The front of a battery cart's 10 mm steel deck is a half circle of 324 mm radius about a point N on the centre line, and its free rim needs stiffening from below, with one piece on each side (800 a year). Ahead of N, the chassis's front wall has its face at 82 mm, and a 60 mm steering boss, welded under the deck, has its centre at 287 mm. Two hood screws enter from below on a 298 mm radius, 55° either side of straight ahead. Each has an 18 mm washer, and can pull up on the deck with 300 N. The front tyres swing beneath the rim, with their tops 38 mm under the deck.

The rim needs depth, and the tyres limit it. A band 26 mm deep on edge leaves 12 mm above them. It is a strip of S235, 4 mm thick, laser-cut flat and rolled to an outside radius of 320 mm, so the deck overhangs it by 4 mm and leaves a ledge for the weld. Its inside radius of 316 mm clears the hood screws' washers by 9 mm.

The arc covers 68.5°. It starts where its inner corner touches the front wall's face, and ends 36 mm from the centre line. That leaves about 15 mm to the boss, so the boss can still be welded all round. A plain rectangular section with square ends needs no tool beyond the rolls, and one piece turned over serves the other side. It is powder coated with the chassis.

CAD program (build123d, mm):

```python
"""Nose band, the left one. The origin is N, at half the band's height, and ahead is -y; only FRONT and NOSE_CENTRE count from the cart's rear axle."""

import math
from build123d import *

HALF_WIDTH = 320
FRONT = -417
NOSE_CENTRE = -335
BAND_T, BAND_H, BAND_GAP = 4, 26, 36

start = math.degrees(math.asin((NOSE_CENTRE - FRONT) / (HALF_WIDTH - BAND_T)))
end = math.degrees(math.acos(BAND_GAP / HALF_WIDTH))
with BuildPart() as band:
    with BuildSketch(Plane.XZ.rotated((0, 0, -end))):
        with Locations((HALF_WIDTH - BAND_T / 2, 0)):
            Rectangle(BAND_T, BAND_H)
    revolve(axis=Axis.Z, revolution_arc=end - start)

result = band.part
```
